A milled control handle has its switch, stop button and wires in pockets that open on one flat side. They need a cover that the palm can rest on and that comes off for repair.

The flat side has three M3 threads. From the first, the datum, the second is 46 mm back, and the third is 46 mm back and 18 mm up. The switch pocket runs from 17 mm before the datum to 5 mm behind it, 28 to 40 mm up. The button's pocket runs from 54 to 90 mm back, from 4.2 mm below to 22.2 mm up. A wire groove 5.2 mm wide joins them, down a line 1 mm behind the datum and then back at 9 mm up. A 4 mm lead must leave the switch pocket at its front. The grip is flat from 5 mm below to 23 mm up, and the part above it back to 10 mm; beyond that the edges are rounded. To the rear, the flat ends 88 mm behind the datum and the grip itself at 92 mm. 80 a year.

The pockets form an L, so the cover is a flat L of 1.5 mm sheet, cut by laser from 5052 with nothing to bend. It makes only a low step under the palm.

The long leg covers the button's pocket and the groove, from 5 mm below the datum to 23 mm up. That is the whole flat width of the grip, and it overlaps the pocket by 0.8 mm above and below. At the rear it ends flush with the pocket, 2 mm past the flat, so a slit about 0.5 mm high stays open there over the grip's rounded edge. That is too low for a finger. The short leg is 15 mm wide and rises to 43 mm, 3 mm past the switch pocket. Its front edge stops 5 mm before the datum, which leaves the first 12 mm of that pocket open for the lead.

Three 3.4 mm holes take M3 screws. All corners are rounded to 3 mm, since a hand lies on them.

The model, in CadQuery:

```python
"""Handle cover."""

import cadquery as cq

CLEAR = {3: 3.4, 4: 4.5, 5: 5.5, 6: 6.6, 8: 9, 12: 13.5}
HANDLE_EDGE = 4
HANDLE_HEAD = (-37, 62)
GRIP_END = 140
GRIP_Z = (-120, -156)
SWITCH_AT, SWITCH_PANEL = (44, -113), 2
COVER_T, COVER_SCREWS = 1.5, ((48, -147), (94, -147), (94, -129))


def make_handle_cover():
    """Over the button's pocket, the wires and the rear of the switch's pocket; the lead comes out before its front edge.

    x runs to the rear, y up and z out of the handle's side. The datum, the first thread, lies at (48, -147).
    """
    front, back, end = SWITCH_AT[0] - 1, HANDLE_HEAD[1] - HANDLE_EDGE, GRIP_END - SWITCH_PANEL
    low, high, top = GRIP_Z[1] + HANDLE_EDGE, GRIP_Z[0] - HANDLE_EDGE, SWITCH_AT[1] + 9
    return (
        cq.Workplane("XY")
        .polyline([(front, low), (end, low), (end, high), (back, high), (back, top), (front, top)])
        .close()
        .extrude(COVER_T)
        .edges("|Z")
        .fillet(3)
        .faces(">Z")
        .workplane(origin=(0, 0, COVER_T))
        .pushPoints(COVER_SCREWS)
        .hole(CLEAR[3])
    )


result = make_handle_cover()
```
